- Lower skin of a spray drone's frame; the upper skin lies 110 mm above. Datum: aircraft's middle, y to tail, mm.
- Four arm roots, 104 wide, mouths at (±341.7,±569.6), axes 36° from x. From each mouth, outward and to the left positive: M8 (-15,0),(-15,±42),(-45,0),(-135,±42); 6 mm pins (-36,42),(-108,-42).
- Undercarriage M8: (±245.9,±500),(±285,±500),(±317,±500); the leg shoes bear under the plate from x ±275 to ±444, 36 wide. Antennas M8: (±393,-420).
- Beams and battery walls M5: (±60,±609),(±150,±609),(±393,±455),(±393,±217),(0/±100/±200/±300,±217).
- Hub M6: (±92,-300).
- Tray and units M4: (±177,0/±85/±170),(-340,-340),(-290,-340),(±25,-585),(±65,300),(-167,290),(-103,290),(77,85),(133,85).
- Passages: Ø42 (0,±82),(0,±138); Ø25 (120,400); Ø16 (-315,-340),(0,-585); Ø12.7 (±115,-70),(-95,70),(-125,70); Ø11 (95,85),(115,85).
- Each arm lifts 1,900 N, 1,030 mm outside its root.
- Within x ±173, y ±207 the plate is the lid of the sealed power tray, which holds live 89 V bus plates.
- Right under the plate, on each side of the tray, lies a battery pack: x ±230 to ±430, y ±205. Its 89 V plug reaches in to x ±180, y ±50, and sits with 2 mm of play in an open socket.
- Water in the frame must drain.
- 100 a year.

Lift bends each root by 1,900 N × 1.03 m = 1.96 kN m. Over the 110 mm between the skins, that pulls this plate with 17.8 kN.

A flat 1.5 mm sheet of 7075-T6 is enough. If only the root's own width of 104 mm works, less two 8.4 mm holes, the stress is 17,800 / 131 mm² = 136 MPa. Bearing is the harder case: if only five of the M8 screws share the pull, they press on their holes with about 300 MPa, which rules out a soft sheet.

A CNC router makes the outline and every hole in one set-up, with no special tool to pay for. A laser would leave fine cracks in the melted edges of 7075, and every flight pulls on these holes. The dowel holes are only 0.2 mm over their pins, because they set the arms' angles; screw holes have more play. The outline follows the beams, with a small lobe on each side at y ±500. Four 12 mm holes at (±250,±300) drain the frame; their edges are 89 mm clear of the packs. Two windows of 150 x 190 mm, one each side of the power tray, would drain it too and save 0.23 kg. But they would drain it onto the batteries: their inner edges, at x ±210, would lie over the packs' live plugs, which reach from ±180 to ±230. So the plate is closed over the packs. The plate is anodised against spray.

CAD program (FreeCAD, mm):

```python
"""Belly plate."""

import math
import FreeCAD as App
import Part
from FreeCAD import Vector

CLEAR = {3: 3.4, 4: 4.5, 5: 5.5, 6: 6.6, 8: 9, 12: 13}


def sin(a):
    return math.sin(math.radians(a))


def cos(a):
    return math.cos(math.radians(a))


def mirrored(x, y):
    """A place at each corner: front +x, front -x, rear -x, rear +x."""
    return [(x, -y), (-x, -y), (-x, y), (x, y)]


def frame_at(x, y, z=0, angle=0):
    return App.Placement(Vector(x, y, z), App.Rotation(Vector(0, 0, 1), angle))


ROTOR_XY = 1175  # rotor axes from the middle, both ways
ARM_Z, ARM_ANGLE = 910, 36
ROOT_X = -1030
BELLY_T = 1.5
ROOT_BOLTS = [(x, y) for x in (-15, -135) for y in (-42, 42)]
ROOT_KEEL_BOLT, ROOT_LOCK = (-15, 0), (-45, 0)  # the lock screw goes through the root into the wall of the arm's tube
ROOT_PINS = [(-36, 42), (-108, -42)]
ROOT_PIN_D = 6
NOSE_Y = 618
NOSE_T = 2
BEAM_W = 14
SIDE_BEAM_X = 400
CROSS_BEAM_SCREWS = (-150, -60, 60, 150)
SIDE_BEAM_SCREWS = (-455, 455)
BELLY_PLAN = [(318, 622), (385, 530), (446, 524), (446, 476), (402, 460)]
FRAME_DRAINS, FRAME_DRAIN_D = mirrored(250, 300), 12  # clear of the battery packs and their live plugs
BAY_Y = 207
BAY_SCREW_X, BAY_BOLT_XS = SIDE_BEAM_X - BEAM_W / 2, range(-300, 301, 100)
BAY_SCREW_Y = BAY_Y + 10
TRAY_X = 165
TRAY_LID_X = TRAY_X + 12
TRAY_LID_YS = (-170, -85, 85, 170)
ARM_SOCKET_YS = (-138, -82, 82, 138)
ARM_SOCKET_HOLE = 42
BELLY_GLANDS = [(115, -70), (-115, -70), (-95, 70), (-125, 70)]  # ahead the packs' CAN leads, behind each converter's minus
FUSES_AT = (105, 85)
FUSES_SCREWS = (-28, 28)
FUSE_STUDS = (-10, 10)
FUSE_STUD_D = 10
HUB_AT = (0, -300)
HUB_BOX = (160, 106)
CONVERTER_AT = (0, 300)
CONVERTER_SCREWS = (-65, 65)
BACKUP_AT = (-135, 290)
BACKUP_SCREWS = (-32, 32)
BELLY_UNITS = {"Height radar": ((-315, -340), 25), "Lidar": ((0, -585), 25)}
WHIPS = [(x, -420) for x in (BEAM_W / 2 - SIDE_BEAM_X, SIDE_BEAM_X - BEAM_W / 2)]
HARNESS_HOLE, HARNESS_HOLE_D, SENSOR_HOLE_D = (120, 400), 25, 16
HOOP_Y = 500
SHOE_SCREWS = (285, 317)
UPRIGHT_S = (ROTOR_XY - HOOP_Y) / sin(ARM_ANGLE)  # each upright stands under its arm root
UPRIGHT_X = ROTOR_XY - UPRIGHT_S * cos(ARM_ANGLE)
CASE_EAR = 12
GLAND_HOLE = 12.7
HUB_EARS = [k * (HUB_BOX[0] / 2 + CASE_EAR) for k in (-1, 1)]
ARMS = [frame_at(x, y, ARM_Z, a) for (x, y), a in zip(mirrored(ROTOR_XY, ROTOR_XY), (-ARM_ANGLE, 180 + ARM_ANGLE, 180 - ARM_ANGLE, ARM_ANGLE))]
ROOTS = [arm * frame_at(ROOT_X, 0) for arm in ARMS]
HOOPS = [frame_at(0, y, 0, 0 if x > 0 else 180) for x, y in mirrored(1, HOOP_Y)]  # x outward
ENDS = [frame_at(0, 0, 0, a) for a in (0, 180)]  # front and rear, or +x and -x


def rounded(points, radius, height):
    corners = [Vector(x, y, 0) for x, y in points]
    face = Part.Face(Part.makePolygon(corners + corners[:1]))
    solid = face.extrude(Vector(0, 0, height))
    return solid.makeFillet(radius, [e for e in solid.Edges if e.BoundBox.ZLength > height / 2])


CROSS_BEAMS = [end * frame_at(0, NOSE_T - NOSE_Y, ARM_Z) for end in ENDS]
SIDE_BEAMS = [end * frame_at(SIDE_BEAM_X, 0, ARM_Z, 90) for end in ENDS]


def plan_of(frames, points):
    places = [frame.multVec(Vector(x, y, 0)) for frame in frames for x, y in points]
    return [(p.x, p.y) for p in places]


def beside(at, reach):
    return [(at[0] - reach, at[1]), (at[0] + reach, at[1])]


OUTER_ROOT_SCREWS, INNER_ROOT_SCREWS, ROOT_LOCKS, ROOT_DOWELS = (
    plan_of(ROOTS, points) for points in ([*ROOT_BOLTS[:2], ROOT_KEEL_BOLT], ROOT_BOLTS[2:], [ROOT_LOCK], ROOT_PINS))
BEAM_SCREWS = plan_of(CROSS_BEAMS, [(x, BEAM_W / 2) for x in CROSS_BEAM_SCREWS]) + plan_of(SIDE_BEAMS, [(x, BEAM_W / 2) for x in SIDE_BEAM_SCREWS])
BAY_BEAM_SCREWS, BAY_BOLTS = mirrored(BAY_SCREW_X, BAY_SCREW_Y), [(x, k * BAY_SCREW_Y) for k in (-1, 1) for x in BAY_BOLT_XS]
SHOE_BOLTS = plan_of(HOOPS, [(x, 0) for x in SHOE_SCREWS])
HUB_FEET = beside(HUB_AT, HUB_EARS[1])
SUPPLY_FEET = [(x + dx, y) for (x, y), screws in ((CONVERTER_AT, CONVERTER_SCREWS), (BACKUP_AT, BACKUP_SCREWS), (FUSES_AT, FUSES_SCREWS)) for dx in screws]
ARM_SOCKETS = [(0, y) for y in ARM_SOCKET_YS]
FUSE_HOLES = plan_of([frame_at(*FUSES_AT)], [(x, 0) for x in FUSE_STUDS])
DECK_PROPS, TRAY_LID_SCREWS = beside((0, 0), TRAY_LID_X), [p for y in TRAY_LID_YS for p in beside((0, y), TRAY_LID_X)]  # two pillars stand the middle of the upper skin on the tray's walls
BELLY_UNIT_SCREWS = [p for unit in BELLY_UNITS.values() for p in beside(*unit)]


def plate(quarter, thickness):
    half = [(x, -y) for x, y in quarter] + quarter[::-1]
    return rounded(half + [(-x, -y) for x, y in half], 12, thickness)


holes = []
for points, d in ((OUTER_ROOT_SCREWS + INNER_ROOT_SCREWS + ROOT_LOCKS, 8.4), (SHOE_BOLTS + mirrored(UPRIGHT_X, HOOP_Y) + WHIPS, CLEAR[8]), (BEAM_SCREWS + BAY_BEAM_SCREWS + BAY_BOLTS, CLEAR[5]),
                  (BELLY_UNIT_SCREWS + SUPPLY_FEET + TRAY_LID_SCREWS + DECK_PROPS, CLEAR[4]), (HUB_FEET, CLEAR[6]), ([at for at, reach in BELLY_UNITS.values()], SENSOR_HOLE_D), ([HARNESS_HOLE], HARNESS_HOLE_D),
                  (ROOT_DOWELS, ROOT_PIN_D + 0.2), (ARM_SOCKETS, ARM_SOCKET_HOLE), (BELLY_GLANDS, GLAND_HOLE), (FUSE_HOLES, FUSE_STUD_D + 1), (FRAME_DRAINS, FRAME_DRAIN_D)):
    holes += [Part.makeCylinder(d / 2, BELLY_T + 2, Vector(x, y, -1)) for x, y in points]

belly = plate(BELLY_PLAN, BELLY_T).cut(holes)

result = belly
Part.show(result)
```
